- The part turns a robot's first wrist housing and carries a second bearing inside itself.
- Datum: the free face of the housing's bearing race (140 mm bore, 146 mm outside); z runs away from the housing.
- Housing: end face at z = −0.5, pilot bore 123 mm and 4.5 mm deep, twelve M4 threads on a 131 mm circle. The race must be clamped, not the housing's face.
- Pinion: 18 teeth, module 1.5, axis 73.5 mm away, meshing from z = 43 to 61.
- Second bearing: outer race 116 × 8 mm at z = 18 to 26, held by a threaded ring M118 × 1 at z = 10 to 18.
- Room: 149 mm diameter up to z = 10, 125 mm from z = 31 to 62, 113 mm beyond. A 104.5 mm spacer turns inside from z = 26 on.
- Peak torque 252 N m, in grease. 400 a year.

The pinion's distance asks for 80 teeth. At 252 N m they carry 4,200 N, about 360 MPa at the root over 18 mm of width. So I choose 16MnCr5 with case-hardened teeth and a tough core, and grind the seats after hardening.

One piece joins gear, flange and bearing seat, which keeps all three on one axis. The 145 mm flange presses on the race alone, as the housing ends 0.5 mm short. Twelve M4 screws at about 4 kN each give roughly 340 N m of friction at the race, even at a coefficient of 0.1.

The flange is 20 mm thick because the threaded ring sits inside it; about 4 mm of steel remain between thread and screw holes. Behind the bearing the outside drops to 115 mm, below the 116.25 mm root circle, and gives the hob 13 mm to run out. The 106 mm bore clears the spacer by 0.75 mm and leaves 5 mm under the teeth.

The model, in build123d:

```python
"""Roll gear. Here z counts from the wrist's centre: the free face of the housing's race, the brief's z = 0, lies at z = 54."""

import math
from collections import namedtuple
from build123d import *

Round = namedtuple("Round", "start outer inner", defaults=[()])
Holes = namedtuple("Holes", "places d depth kind sink")
Gear = namedtuple("Gear", "module teeth start end backlash", defaults=[0.06])  # the backlash comes off each tooth
Ring = namedtuple("Ring", "bore outside width")
PITCH = {3: 0.5, 4: 0.7, 5: 0.8, 6: 1, 7: 1, 8: 1.25, 10: 1.5, 12: 1.75, 16: 2, 20: 2.5}
CLEARANCE = {3: 3.4, 4: 4.5, 5: 5.5, 6: 6.6, 8: 9, 10: 11, 12: 13.5, 16: 17.5, 20: 22}
CAP_HEAD = {3: (5.5, 2.5), 4: (7, 3), 5: (8.5, 4), 6: (10, 5), 8: (13, 6), 10: (16, 8), 12: (18, 10), 16: (24, 14), 20: (30, 17)}  # ISO 4762: head, key
PLAY = 0.05
LEAD_IN = 0.5
FLIP = Rot(180, 0, 0)


def polar(radius, angle):
    return radius * math.cos(math.radians(angle)), radius * math.sin(math.radians(angle))


def bolt_circle(diameter, count, shift=0.5):
    return [polar(diameter / 2, 360 * (k + shift) / count) for k in range(count)]


def above(z, spots, frame=Pos()):
    return [frame * Pos(x, y, z) for x, y in spots]


def clear(places, size, depth, sunk=0):
    return Holes(places, CLEARANCE[size], depth, "drill", (CAP_HEAD[size][0] + (2 if size > 6 else 0.5), sunk) if sunk else None)


def tips(gear):
    return gear.module * (gear.teeth + 2)


ROLL_RING, BEND_RING, TWIST_RING = (Gear(1.5, teeth, start, start + 18) for teeth, start in ((80, 97), (72, 128), (72, 153)))
ROLLER_140, ROLLER_110, ROLLER_100, ROLLER_80 = (Ring(bore, bore + 16, 8) for bore in (140, 110, 100, 80))  # slim crossed roller bearings
ROLL_AT, SLEEVE_AT, BEND_AT, INNER_AT = 46, 72, 66, 61  # where the bearings begin
ROLL_END, SLEEVE_END, BEND_END, INNER_END = (at + ROLLER_80.width for at in (ROLL_AT, SLEEVE_AT, BEND_AT, INNER_AT))
SLEEVE_PRESSER = Ring(109, 118, 8)


def pressed_seat(sizes, roller, at):
    """The lengths of a bore in which a presser ring stands ahead of its bearing: way in, thread, relief and seat."""
    return (sizes.outside + 0.2, at - sizes.width), (sizes.outside, at - 2), (sizes.outside + 0.5, at + 1), (roller.outside, at + roller.width)


ROLL_PILOT = 123
ROLL_PILOT_FROM = 50
ROLL_SPOTS = bolt_circle(131, 12)
ROLL_GEAR_FLANGE = 74  # leaves the hob its run-out
ROLL_GEAR = Round(ROLL_PILOT_FROM, ((ROLL_PILOT - PLAY, ROLL_END), (145, ROLL_GEAR_FLANGE), (123, SLEEVE_END + 4), (115, ROLL_RING.start), (tips(ROLL_RING), ROLL_RING.end)),
                  (*pressed_seat(SLEEVE_PRESSER, ROLLER_100, SLEEVE_AT), (111, SLEEVE_END + 2), (106, ROLL_RING.end)))
ROLL_GEAR_HOLES = clear(above(ROLL_GEAR_FLANGE, ROLL_SPOTS), 4, ROLL_GEAR_FLANGE - ROLL_END)


def outline(corners, inset=0.0):
    """A face from corners (x, y, radius) that run anticlockwise, with all sides drawn in by inset."""
    points = [Vector(x, y) for x, y, *_ in corners]
    arcs = []
    for k, point in enumerate(points):
        come, go = (point - points[k - 1]).normalized(), (points[(k + 1) % len(points)] - point).normalized()
        turn = math.atan2(come.cross(go).Z, come.dot(go))
        inward = Vector(-come.Y - go.Y, come.X + go.X).normalized()
        corner = point + inward * inset / math.cos(turn / 2)
        radius = max(corners[k][2] - math.copysign(1, turn) * inset, 3) if corners[k][2:] and corners[k][2] else 0
        reach = radius * math.tan(abs(turn) / 2)
        arcs.append((corner - come * reach, corner + inward * math.copysign(radius / math.cos(turn / 2) - radius, turn), corner + go * reach))
    edges = []
    for k, arc in enumerate(arcs):
        edges.append(Edge.make_line(arcs[k - 1][2], arc[0]))
        if arc[0] != arc[2]:
            edges.append(Edge.make_three_point_arc(*arc))
    return Face(Wire(edges))


def steps(start, lengths):
    """The corners (radius, z) along one side of a turned shape."""
    points = []
    for *diameters, end in lengths:
        points += [(diameters[0] / 2, start), (diameters[-1] / 2, end)]
        start = end
    return [point for k, point in enumerate(points) if not k or point != points[k - 1]]


def led_in(points):
    """The same corners, with a chamfer on each square outside edge that has room for one."""
    result = []
    for k, point in enumerate(points):
        here = Vector(point)
        come, go = here - Vector(points[k - 1]), Vector(points[(k + 1) % len(points)]) - here
        if point[0] and come.cross(go).Z > 0 and abs(come.dot(go)) < 1e-6 and min(come.length, go.length) > 1.6:
            result += [tuple(here - come.normalized() * LEAD_IN)[:2], tuple(here + go.normalized() * LEAD_IN)[:2]]
        else:
            result.append(point)
    return result


def profile(shape):
    return led_in(steps(shape.start, shape.outer) + steps(shape.start, shape.inner or ((0, shape.outer[-1][-1]),))[::-1])


def half_section(corners):
    return Plane.XZ * outline(corners)


def turn(shape, frame=Pos(), mode=Mode.ADD):
    revolve(frame * half_section(profile(shape)), Axis.Z.located(frame), mode=mode)


def drilled_depth(holes):
    return holes.depth + {"tap": 2 * PITCH.get(holes.d, 0), "ream": 1}.get(holes.kind, 0)


def drill_size(holes):
    if "tap" in holes.kind:
        return round(holes.d - PITCH[holes.d] + 0.01, 1)
    return holes.d - 0.2 if "ream" in holes.kind else holes.d


def drill(*patterns):
    cutters = []
    for holes in patterns:
        lengths = [(holes.d, holes.depth)]
        if holes.kind in ("tap", "ream"):
            lengths.append((drill_size(holes), drilled_depth(holes)))
        if holes.kind == "countersink":
            lengths = [(holes.sink[0] + 1, holes.d, (holes.sink[0] - holes.d) / 2), *lengths]
        elif holes.sink:
            lengths.insert(0, holes.sink)
        corners = steps(-0.5 if holes.kind == "countersink" else 0, lengths)
        cutter = Solid.revolve(FLIP * half_section([(0, corners[0][1]), *corners, (0, corners[-1][1])]), 360, Axis.Z)
        cutters += [place * cutter for place in holes.places]
    add(cutters, mode=Mode.SUBTRACT)


def half_tooth(radius, module, teeth, backlash):
    """Half the angle of a 20 degree involute tooth at that radius, in degrees."""
    pitch, pressure = module * teeth / 2, math.radians(20)
    here = math.acos(min(1, pitch * math.cos(pressure) / radius))
    return math.degrees((math.pi * module / 2 - backlash) / (2 * pitch) + math.tan(pressure) - pressure - math.tan(here) + here)


def cut_teeth(gear):
    """Spur teeth, one of them centred on +x."""
    pitch = gear.module * gear.teeth / 2
    root, top = pitch - 1.25 * gear.module, pitch + 1.25 * gear.module
    foot = max(root + 0.1, pitch * math.cos(math.radians(20)))
    radii = [root, *[foot + (top - foot) * (k / 4) ** 1.5 for k in range(5)]]
    left = [polar(radius, 180 / gear.teeth - half_tooth(radius, gear.module, gear.teeth, gear.backlash)) for radius in radii]
    right = [(x, -y) for x, y in left]
    gap = Face(Wire([Edge.make_line(*right[:2]), Edge.make_spline(right[1:]), Edge.make_line(right[-1], left[-1]),
                     Edge.make_spline(left[1:]), Edge.make_line(*left[:2]), Edge.make_line(left[0], right[0])]))
    cutter = Solid.extrude(Pos(0, 0, gear.start) * gap, (0, 0, gear.end - gear.start))
    add([Rot(0, 0, 360 * (k + 0.5) / gear.teeth) * cutter for k in range(gear.teeth)], mode=Mode.SUBTRACT)


with BuildPart() as gear:
    turn(ROLL_GEAR)
    cut_teeth(ROLL_RING)
    drill(ROLL_GEAR_HOLES)

result = gear.part
```
